This column carries the right end of a fixed bridge beam on a bench robot. Datum: x = 0 on the base's side face, pointing outward; y = 0 on the column's centreline, pointing rearward; z = 0 on the bench.

- **Base:** M8 screws from inside at y ±21, z 62 and 132; 6 mm dowels at y -21, z 84 and 110.
- **Beam end, on the same face:** M6 screws into the beam at y -23 and -10, z 590 and 676; 6 mm dowels at y -1, z 588 and 678.
- **Cables:** 28 mm grommet holes at y 21, z 97 and 578, with a hidden way between.
- **Curved cover:** 92 deep, its crown at x 49 needing support at x 46; M3 standoffs at y ±24, z 72 and 640.
- **Cap:** at z 684, M3 at x 18, y 0 and -42.
- **Beam strip:** M4 from the front at x 17, z 611 and 655.

This column's share of the carriage's sideways push is 100 N at z 633; the beam keeps the top upright. 300 a year.

Everything structural meets one flat face, while the rest only has to carry covers and hide cables. That suits an open 6063 extrusion, milled on the inner face alone; the threads for cap and strip are tapped in a jig.

A 12 mm web gives the M8 screws their thread. Two 8 mm legs reach x = 33 at front and rear, and an 8 mm middle rib reaches x = 46 to support the cover's crown. Cables climb between rib and rear leg.

The section's second moment is about 206,000 mm⁴. With 536 mm between bolt groups and both ends held, stiffness is 12 x 69,000 x 206,000 / 536³ = 1,100 N/mm. The 100 N push moves the top 0.09 mm.

In each dowel pair, one pin has a round hole and the other a 6 x 8 mm slot, 9 mm deep. The first places the joint and the second sets only its direction, so hole spacing may scatter. The profile runs from z = 15 to 684 and is anodised black.

CAD program (CadQuery, mm):

```python
"""Right column."""

import cadquery as cq

PITCH = {3: 0.5, 4: 0.7, 5: 0.8, 6: 1.0, 8: 1.25}  # ISO coarse threads
CLEAR = {3: 3.4, 4: 4.5, 5: 5.5, 6: 6.6, 8: 9.0}
LEAD_IN = 0.5


def grid(xs, ys):
    return [(x, y) for x in xs for y in ys]


def pair(v, middle=0):
    return (middle - v, middle + v)


def row(count, pitch, middle=0):
    return [middle + (k - (count - 1) / 2) * pitch for k in range(count)]


FOOT_H = 15
BASE_HALF = 420
COLUMN_Y, COLUMN_D, COLUMN_TOP = 511, 92, 684
COLUMN_W = 33
COLUMN_BULGE = 16
COLUMN_WALL = 12
COLUMN_LEG = 8
COLUMN_SKIN = 2
COLUMN_BOLTS, COLUMN_DOWELS = grid(pair(21), (62, 132)), [(-21, 84), (-21, 110)]
COLUMN_SLOT, COLUMN_SLOT_DEEP = (6, 8), 9  # for the second dowel of each pair
CABLE_WAY = 28
CABLE_WAY_Y = 21
CABLE_WAY_Z = (97, 578)
COLUMN_COVER_SCREWS = grid(pair(24), (72, 640))
COLUMN_FLUTES = row(7, 4, 17)
CAP_SCREWS = [(18, 0), (18, -42)]
BEAM_Y = 481
BEAM_Z = 633
BEAM_BOLTS, BEAM_DOWELS = grid(pair(43), (-7, -20)), grid(pair(45), (-29,))
STRIP_SCREWS = grid(pair(437), pair(22))


def drill(plane, origin, points, d, depth):
    """Drills to cut with; a negative depth runs against the plane's normal."""
    return cq.Workplane(plane, origin=origin).pushPoints(points).circle(d / 2).extrude(depth)


def drill_wall(points, d, depth=COLUMN_WALL):
    """Drills into the wall from x = 0, at points in (y, z)."""
    return drill("YZ", (0, 0, 0), points, d, depth)


def beam_end(points):
    """Points of the beam's end as they fall on a column."""
    return [(BEAM_Y - depth - COLUMN_Y, BEAM_Z + across) for across, depth in points]


half, inner, rib = COLUMN_D / 2, COLUMN_D / 2 - COLUMN_LEG, COLUMN_LEG / 2
tip = COLUMN_W + COLUMN_BULGE - COLUMN_SKIN - 1

part = (
    cq.Workplane("XY", origin=(0, 0, FOOT_H))
    .polyline([(0, -half), (COLUMN_W, -half), (COLUMN_W, -inner), (COLUMN_WALL, -inner), (COLUMN_WALL, -rib), (tip, -rib),
               (tip, rib), (COLUMN_WALL, rib), (COLUMN_WALL, inner), (COLUMN_W, inner), (COLUMN_W, half), (0, half)])
    .close()
    .extrude(COLUMN_TOP - FOOT_H)
    .edges("|Z")
    .filter(lambda e: e.Center().x < COLUMN_WALL + 1)
    .fillet(1)
)
flutes = (
    cq.Workplane("XY", origin=(0, 0, FOOT_H))
    .pushPoints(grid(COLUMN_FLUTES, pair(half)))
    .rect(1.5, 1)
    .extrude(COLUMN_TOP - FOOT_H)
)
part = part.cut(flutes)

# fitted holes with their lead-in
part = (
    part.cut(drill_wall(COLUMN_DOWELS[:1], 6))
    .cut(drill_wall(beam_end(BEAM_DOWELS[1:]), 6, 9))
    .faces("<X")
    .edges("%CIRCLE")
    .chamfer(LEAD_IN)
)

# the upper dowel of the foot and the lower one of the beam only set a direction
slots = (
    cq.Workplane("YZ")
    .pushPoints(COLUMN_DOWELS[1:] + beam_end(BEAM_DOWELS[:1]))
    .slot2D(COLUMN_SLOT[1], COLUMN_SLOT[0], 90)
    .extrude(COLUMN_SLOT_DEEP)
)
part = (
    part.cut(slots)
    .cut(drill_wall(COLUMN_BOLTS, 8))
    .cut(drill_wall(beam_end(BEAM_BOLTS), CLEAR[6]))
    .cut(drill_wall(COLUMN_COVER_SCREWS, 3))
    .cut(drill_wall(grid((CABLE_WAY_Y,), CABLE_WAY_Z), CABLE_WAY))
)

strip_screws = [(x - BASE_HALF, BEAM_Z + z) for x, z in STRIP_SCREWS if x > 0]
part = part.cut(drill("XZ", (0, -half, 0), strip_screws, 4, -COLUMN_LEG))

# blind threads, drilled three pitches deeper
top = (0, 0, COLUMN_TOP)
part = part.cut(drill("XY", top, CAP_SCREWS, 3, -8))
part = part.cut(drill("XY", top, CAP_SCREWS, 3 - PITCH[3], -(8 + 3 * PITCH[3])))

result = part
```
